Design the ring that joins a robot's forearm to the reducer that rolls its wrist. It also encloses part of the reducer's oil. The datum is its rear face, and forward is positive.

- Behind: a flat ring 232 across, with a recess 194 across and 6 deep and an O-ring at its mouth.
- In front: the reducer's flange, 230 across, bears at 65. Its body, 180 across, reaches back to 30 and has an O-ring 6 behind the flange.
- Twenty M8 screws on a 212 circle, the first at 9°, run through everything into the forearm.
- A gauge bar 20 wide lies along one side, 90° from the top, on a plane 115.5 from the axis. Its M5 screws are at 30 and 55.
- Oil is filled at the top and drained at the bottom, through M10×1 taper plugs, DIN 906.
- Load: 1.9 kN m of bending, 3.1 kN m of torque.
- 100 a year.

This is a pressed-together, oil-tight ring, so roundness and square faces matter more than strength. It is turned from thicker 6061 tube, to 232 outside and 180 inside. The 1.9 kN m bends it with only 1.9·10⁶ · 116 / 9.1·10⁷ = 2.4 MPa, so aluminium does, and it keeps mass off the arm.

A spigot 5 long and 0.06 under size centres it in the 194 recess without touching bottom. The bore has a 1 mm chamfer in front, which leads the reducer's O-ring in. The twenty 9 mm holes leave 11.5 of wall toward the oil and 5.5 outside.

The two oil ports sit 14 from the rear face, where the reducer's body hasn't begun, so they open into free space. They lie midway between screw holes. A flat only 0.5 deep, about 21.5 wide, seats the gauge bar, with two M5 threads 11 deep. Paint protects the outside.

CAD program (CadQuery, mm):

```python
"""Wrist housing. Its rear face is z = 0; +z points forward and +x to the top."""

import cadquery as cq

PITCH = {3: 0.5, 4: 0.7, 5: 0.8, 6: 1, 8: 1.25, 10: 1.5, 12: 1.75, 16: 2, 20: 2.5, 24: 3}
CLEAR = {3: 3.4, 4: 4.5, 5: 5.5, 6: 6.6, 8: 9, 10: 11, 12: 13.5, 16: 17.5, 20: 22, 24: 26}
SLIP = 0.06  # comes off a pilot that slides into its bore

GAUGE_PINS = {"Gauge cartridge": 23, "Shoulder gauge": 90, "Elbow gauge": 70}
GAUGE_GAP = 2.5
GAUGE_SPAN = GAUGE_PINS["Gauge cartridge"] + GAUGE_GAP
GAUGE_BAR_T = 8
GAUGE_BAR_SCREWS = (-85, -110)
GAUGE_BAR_LIFT = GAUGE_SPAN - GAUGE_BAR_T
ROLL_GEAR = {"body": 180, "front": 20, "flange": 40, "pcd": 212, "count": 20}

WRIST_D = 232
WRIST_HOUSING_L, NECK_L, NECK_D = 65, 30, 196
ADAPTER_PILOT = 194
# on the wrist housing
ROLL_BAR_Y = -NECK_D / 2 - GAUGE_BAR_LIFT
ROLL_BAR_Z = WRIST_HOUSING_L + ROLL_GEAR["flange"] + ROLL_GEAR["front"] + NECK_L / 2

inner = cq.selectors.RadiusNthSelector(0)
outer = cq.selectors.RadiusNthSelector(1)

pilot = (
    cq.Workplane("XY", origin=(0, 0, -5))
    .circle((ADAPTER_PILOT - SLIP) / 2)
    .circle(ROLL_GEAR["body"] / 2)
    .extrude(5)
    .faces("<Z").edges(outer).chamfer(1)
)

housing = (
    cq.Workplane("XY")
    .circle(WRIST_D / 2)
    .circle(ROLL_GEAR["body"] / 2)
    .extrude(WRIST_HOUSING_L)
    .edges(outer).chamfer(1.5)
    .faces(">Z").edges(inner).chamfer(1)
    .union(pilot)
)

# Flat for the gauge bar
flat = cq.Workplane("XY", origin=(0, ROLL_BAR_Y - 20, 0)).box(
    60, 20, WRIST_HOUSING_L, centered=(True, False, False)
)
housing = housing.cut(flat)

# Clearance holes for the reducer's case screws
housing = (
    housing.copyWorkplane(cq.Workplane("XY", origin=(0, 0, WRIST_HOUSING_L)))
    .polarArray(ROLL_GEAR["pcd"] / 2, 180 / ROLL_GEAR["count"], 360, ROLL_GEAR["count"])
    .hole(CLEAR[8])
)

# Blind M5 taps for the gauge bar; they end in the drill's point
m, depth = 5, 11
core = round(m - PITCH[m] + 0.01, 1)
deep = depth + 3 * PITCH[m]
for x in GAUGE_BAR_SCREWS:
    tap = (
        cq.Workplane("XY", origin=(0, ROLL_BAR_Y, ROLL_BAR_Z + x))
        .polyline([
            (0, -1),
            (m / 2, -1),
            (m / 2, depth),
            (core / 2, depth),
            (core / 2, deep),
            (0, deep + 0.3 * core),
        ])
        .close()
        .revolve(360, (0, 0, 0), (0, 1, 0))
    )
    housing = housing.cut(tap)

# Oil ports at top and bottom, each for a DIN 906 taper plug M10x1, which needs no flat seat
oil_ports = cq.Workplane("YZ", origin=(0, 0, 14)).circle(10 / 2).extrude(WRIST_D / 2 + 1, both=True)
housing = housing.cut(oil_ports)

result = housing
```
